- Soft ring that makes a screw cap tight on a sample tube.
- Datum: the face under the cap's head, which lands on the tube's rim; depths run down from it.
- Cap: polypropylene groove, 5.9 mm core diameter, from 0 to 1.0 deep, above a 6.9 collar. The ring stays on the cap for life.
- Tube: 7.9 mouth; 45° seat from 7.9 at 0.48 deep to 7.1 at 0.88; then a 7.1 throat.
- Motion: screwed down, 2 mm a turn, until the head lands.
- Nominal squeeze 15 to 25% of its height, filling at most 85% of the room between cap and tube.
- No loose part may be placed by hand or machine.
- Sample contact: water, ethanol, DMSO; -196 to 37 °C.
- 9.6 million a year.

Since nothing may be placed, the ring is moulded straight onto the cap as a soft second shot, in a TPE of 45 Shore A that fuses to polypropylene.

The groove fixes bore and height, which leaves the outside diameter to set the squeeze. At 7.4 mm the seat lies 0.73 mm deep where the ring's corner would reach 1.0 mm. The 0.1 mm edge radius takes back 0.06 mm, so the squeeze is 0.21 mm, or 21%.

The ring's 15.6 mm³ then fill 84% of the 18.6 mm³ between cap and tube. A ring as wide as the 7.9 mm mouth would have 21.7 mm³ and couldn't fit.

The plain rectangular section has no undercut. The rounded lower edge, the only line that seals on the tube, can be cut in one piece of steel, so no mould joint crosses it.

CAD program (CadQuery, mm):

```python
"""Seal. As moulded, in the cap's coordinates. Its round edge bears on the tube's seat before the head lands."""

import cadquery as cq

SEAL_D, SEAL_BORE, SEAL_H, SEAL_R = 7.4, 5.9, 1, 0.1  # TPE of 45 Shore A, moulded onto the plug and fused to it

seal = (
    cq.Workplane("XY")
    .circle(SEAL_D / 2)
    .circle(SEAL_BORE / 2)
    .extrude(-SEAL_H)
    .faces("<Z")
    .edges(cq.selectors.RadiusNthSelector(-1))
    .fillet(SEAL_R)
)

result = seal
```
